Under a small aircraft's wing, a servo's arm sticks out into the open and works a pushrod. We need the cover for the servo's bay, and it must also save the arm when the wing settles on the ground.

Datum: the servo's output axis, which runs along the wing.
- The arm is 2 mm thick, hangs down and ends 35 mm below the datum. It swings 25 degrees fore and aft. The pushrod leaves it aft.
- The clevis at the arm's end, with its cross screw and nut, reaches 7.3 mm sideways at most. That screw must go in and out with the cover fitted.
- The seat is a recess in the wing's curved underside, 61.2 mm along the wing by 73.2 mm, 1 mm deep. Its centre is 16 mm inboard of the arm's middle, 9.5 mm ahead of the datum and 13 mm below it. Four 2.2 mm tapping screws stand on 53 × 65 mm.

The cover lies flush. 60 a year.

If the ground reaches the arm first, the servo's gears take the blow. So the cover carries its own skid, and cover and skid are one sintered PA12 piece that follows the wing's curve.

The cover is 1 mm thick and measures 60 × 72 mm, which leaves a 0.6 mm gap all round. The arm passes through a slot 30 × 5 mm.

The skid is a pair of runners, 2 mm thick, one on each side of the arm. They reach about 4 mm below its end. A sloping front wall joins them, so grass is pushed aside and the skid rides up instead of catching. Behind, it is open for the pushrod, and below it is open too, so mud falls out.

The runners' inner faces lie 9 mm from the skid's middle, and the clevis with its screw reaches 7.3 at most from the arm's. But the servo's axis slopes down 0.6 degrees toward the wing's tip while the runners stand upright, so the arm's end lies 0.46 mm inboard of the skid's middle. The screw's tip points inboard too, and has 1.2 mm left. Sintering can take 0.3 mm of that and the play in the cover's screw holes 0.15. That is why the skid is 22 mm wide: at 20 mm the tip would have only 0.24 mm, and could catch on the runner or in its hole and hold the arm fast. A 7.5 mm hole in each runner, in line with the arm's end, lets the screw and its key through. The cover can therefore stay on when the linkage is adjusted.

The part in CadQuery (millimetres):

```python
"""Right servo cover, drawn in place in the wing panel: x outboard from the panel's root, y aft, z up from the chord plane.

The servo's output axis meets the arm's middle at (920, 784, -1.6), and runs outboard and 16 degrees aft.
The hinge is that of the control surface which the pushrod works, 75 mm behind this axis.
"""

import math
import cadquery as cq

SKIN = 0.6
ROOT_FOIL = (299, 430, 0.13, 0.15, 1.0)
TIP_FOIL = (806, 229, 0.13, 0.13, 0.5)
PANEL = 1300
HINGE_AT = 0.71
TAPE_T = 0.3
LINK_X = 900
LINK_LENGTH = 75
LINK_DROP = 12
HORN = 32
SERVO_BAY, SERVO_BAY_AT, SERVO_LAND, SERVO_COVER_T = (46, 58), (-16, -84.5), 7, 1
GUARD_W, GUARD_T, GUARD_DEEP, GUARD_SIDE = 22, 2, 41, (-112, -94, -57)  # runners beside the servo's arm: their nose, toe and heel ahead of the hinge
CORNER = 4
UPPER, LOWER = 1, -1


def steps(start, end, count):
    return [start + (end - start) * k / count for k in range(count + 1)]


def foil(section, u, face, edge):
    """y and z on a wing section: NACA four-digit thickness on a reflexed camber line. u runs from 0 to 1 as the root of the chord's share."""
    lead, chord, thick, camber, reflex = section
    s = u * u
    half = 5 * thick * (0.2969 * u - 0.126 * s - 0.3516 * s ** 2 + 0.2843 * s ** 3 - 0.1036 * s ** 4)
    return lead + chord * s, chord * (camber * s * (1 - s) * (1 - s / reflex) + face * half) + face * edge * s


def panel_at(x, u, face):
    root = cq.Vector(0, *foil(ROOT_FOIL, u, face, SKIN + 0.3))
    tip = cq.Vector(PANEL, *foil(TIP_FOIL, u, face, SKIN + 0.3))
    return root + (tip - root) * (x / PANEL)


def normal_at(x, u, face):
    """Points out of the surface."""
    along = panel_at(x + 1e-3, u, face) - panel_at(x - 1e-3, u, face)
    across = panel_at(x, u + 1e-4, face) - panel_at(x, u - 1e-4, face)
    return along.normalized().cross(across.normalized()).normalized() * face


def under(x, u, face, inset):
    """The point inset under the panel's surface, within the plane of its section."""
    point, normal = panel_at(x, u, face), normal_at(x, u, face)
    square = cq.Vector(1, 0, 0)
    lean = normal.dot(square)
    return point - (normal - square * lean) * (inset / (1 - lean * lean))


def spline(points):
    return cq.Edge.makeSpline(points, parameters=list(range(len(points))))


def wing_loop(upper, lower, rounded=0.0):
    """A closed section from its two faces, each from the leading edge aft; the trailing edge is square, or rounded so far beyond them."""
    if rounded:
        tail = spline([upper[-1], (upper[-1] + lower[-1]) * 0.5 + cq.Vector(0, rounded, 0), lower[-1]])
    else:
        tail = cq.Edge.makeLine(upper[-1], lower[-1])
    return cq.Wire.assembleEdges([spline(upper), tail, spline([upper[0], *lower[1:]])])


def wing_points(x, inset=0.0, end=1.0):
    return [[under(x, u, face, inset) for u in steps(0, math.sqrt(end), 16)] for face in (UPPER, LOWER)]


def panel(inset=0.0):
    """The right wing panel in its own frame, or the room inside it; it runs a little past both ends."""
    short, rounded = SKIN + 16 * max(inset - SKIN, 0), 0 if inset else SKIN
    ends = ((-5, ROOT_FOIL), (PANEL + 5, TIP_FOIL))
    return cq.Solid.makeLoft([wing_loop(*wing_points(x, inset, 1 - short / section[1]), rounded) for x, section in ends], True)


def chord_line(x, share, face=UPPER, inset=0.0):
    return under(x, math.sqrt(share), face, inset)


HINGE_ENDS = [chord_line(x, HINGE_AT, UPPER, SKIN + TAPE_T / 2) for x in (0, PANEL)]
HINGE_WAY = (HINGE_ENDS[1] - HINGE_ENDS[0]).normalized()
LINK_AT = cq.Plane(
    HINGE_ENDS[0] + HINGE_WAY * (LINK_X / HINGE_WAY.x),
    HINGE_WAY,
    HINGE_WAY.cross(cq.Vector(-HINGE_WAY.y, HINGE_WAY.x, 0)),
)
LINK_PLAN = cq.Plane((LINK_AT.origin.x, LINK_AT.origin.y, 0), (HINGE_WAY.x, HINGE_WAY.y, 0), (0, 0, 1))
LINK_SIDE = cq.Plane(LINK_PLAN.origin, LINK_PLAN.yDir, LINK_PLAN.xDir)


def servo_cover_screws():
    """Each screw's point on the lower skin, and the way out of the skin there."""
    screws = []
    for i in (1, -1):
        for j in (-1, 1):
            at = LINK_PLAN.toWorldCoords((
                SERVO_BAY_AT[0] + i * (SERVO_BAY[0] + SERVO_LAND) / 2,
                SERVO_BAY_AT[1] + j * (SERVO_BAY[1] + SERVO_LAND) / 2,
                0,
            ))
            lead, trail = panel_at(at.x, 0, LOWER).y, panel_at(at.x, 1, LOWER).y
            u = math.sqrt((at.y - lead) / (trail - lead))
            screws.append((panel_at(at.x, u, LOWER), normal_at(at.x, u, LOWER)))
    return screws


def make_right_servo_cover():
    slot = cq.Workplane(LINK_PLAN).center(0, -LINK_LENGTH).slot2D(30, 5, 90).extrude(150, both=True)
    nose, toe, heel = GUARD_SIDE

    # it meets the ground before the servo's arm; the clevis screw goes in through its hole
    guard = (
        cq.Workplane(LINK_SIDE)
        .polyline([(nose, 0), (nose, -14), (toe, -GUARD_DEEP), (heel, -GUARD_DEEP), (heel, 0)])
        .close()
        .extrude(GUARD_W / 2, both=True)
    )
    room = (
        cq.Workplane(LINK_SIDE)
        .polyline([(nose + 2.5, 1), (nose + 2.5, -14), (toe + 3, -GUARD_DEEP - 1), (0, -GUARD_DEEP - 1), (0, 1)])
        .close()
        .extrude(GUARD_W / 2 - GUARD_T, both=True)
    )
    clevis = LINK_AT.toWorldCoords((0, -LINK_LENGTH, -LINK_DROP - HORN))
    guard = guard.cut(room).cut(cq.Solid.makeCylinder(7.5 / 2, 40, clevis - HINGE_WAY * 20, HINGE_WAY))

    cover = (
        cq.Workplane(LINK_PLAN)
        .center(*SERVO_BAY_AT)
        .rect(SERVO_BAY[0] + 2 * SERVO_LAND, SERVO_BAY[1] + 2 * SERVO_LAND)
        .extrude(-40)
        .edges("|Z")
        .fillet(CORNER + 1)
        .intersect(cq.Workplane(obj=panel()))
        .union(guard)
        .cut(cq.Workplane(obj=panel(SERVO_COVER_T)))
        .cut(slot)
    )
    for point, normal in servo_cover_screws():
        cover = cover.cut(cq.Solid.makeCylinder(2.5 / 2, 4, point - normal * 3, normal))
    return cover


result = make_right_servo_cover()
```
